The stator core of an eight-pole servomotor is a stack 106 mm long. Design its lamination.

- The stack is shrunk into an aluminium housing with a bore of 179.7 mm; 0.3 mm of interference is wanted.
- The rotor measures 110 mm over its magnets, plus 0.4 mm of tape. The magnetic gap is to be 1 mm.
- Under each magnet, which spans 38 degrees, the gap field is about 0.9 T. It alternates at 200 Hz, at times 333 Hz.
- The three-phase winding has 36 coil sides, each needing 90 mm² behind a 0.3 mm liner and a wedge, a channel 0.5 mm thick that the coil fills too and whose legs reach 4 mm into the slot. Wires are drawn in from the bore.
- Two brake leads must pass the stack at its rim, in a duct of 4.5 x 6 mm.
- 10,000 motors a year, so 2.12 million sheets at 0.5 mm.

Millions of equal sheets call for a progressive die. The strip is M400-50A, 0.5 mm thick, with bonding varnish, so the stack needs no welds or rivets.

Outside and bore follow from the neighbours: 180 and 112 mm. The teeth have parallel sides, 5.4 mm apart, so the field is even along them. With a tooth pitch of 9.8 mm at the bore they carry 0.9 × 9.8/5.4 = 1.6 T. The slots therefore widen outward and end in a round bottom, which leaves about 100 mm² for the coil. Behind them 12 mm of yoke remains, at about 1.4 T.

The slot mouths are 2.6 mm wide, enough for the wires yet narrow enough for tooth tips that hold the wedge. A groove 6.2 mm wide and 5 mm deep in the rim takes the lead duct. It lies over a tooth, where about 8 mm of steel is left to the nearest slots; over a slot it would be 7. In these 8 mm the yoke's field rises to about 2 T, so the steel saturates there, though only over a few millimetres of the flux's way.

The part in build123d (millimetres):

```python
"""Stator sheet."""

import math
from build123d import *

SHEET_T = 0.5
STATOR_D, STATOR_BORE, SLOTS = 180, 112, 36
TOOTH_W, SLOT_MOUTH, SLOT_FROM, SLOT_TO = 5.4, 2.6, 57.5, 74  # SLOT_TO: the centre of the slot's round bottom
CHANNEL_W, CHANNEL_DEPTH, CHANNEL_R, CHANNEL_ANGLE = 6.2, 5, 1, 60  # a groove in the rim, over a tooth, for the brake's leads


def lean(depth, angle):
    """How far a line that leans by an angle moves sideways over a depth."""
    return depth * math.tan(math.radians(angle))


SLOT_ANGLES = [(k + 0.5) * 360 / SLOTS for k in range(SLOTS)]


def slot_half_width(radius):
    """Slots widen outward, since the teeth have parallel sides."""
    return lean(radius, 180 / SLOTS) - TOOTH_W / 2 / math.cos(math.pi / SLOTS)


def slot_outline(inset=0.0, start=SLOT_FROM):
    """One stator slot along +x, without its mouth."""
    near, far = slot_half_width(start) - inset, slot_half_width(SLOT_TO) - inset
    with BuildSketch() as outline:
        with BuildLine():
            Polyline((SLOT_TO, far), (start, near), (start, -near), (SLOT_TO, -far))
            ThreePointArc((SLOT_TO, -far), (SLOT_TO + far, 0), (SLOT_TO, far))
        make_face()
    return outline.sketch


def stator_slot():
    with BuildSketch() as slot:
        add(slot_outline())
        with Locations((SLOT_FROM - 1, 0)):
            Rectangle(4, SLOT_MOUTH)
    return slot.sketch


with BuildPart() as sheet:
    with BuildSketch():
        Circle(STATOR_D / 2)
        Circle(STATOR_BORE / 2, mode=Mode.SUBTRACT)
        with PolarLocations(0, SLOTS, SLOT_ANGLES[0]):
            add(stator_slot(), mode=Mode.SUBTRACT)
        with PolarLocations(STATOR_D / 2, 1, CHANNEL_ANGLE):
            RectangleRounded(2 * CHANNEL_DEPTH, CHANNEL_W, CHANNEL_R, mode=Mode.SUBTRACT)
    extrude(amount=SHEET_T)

result = sheet.part
```
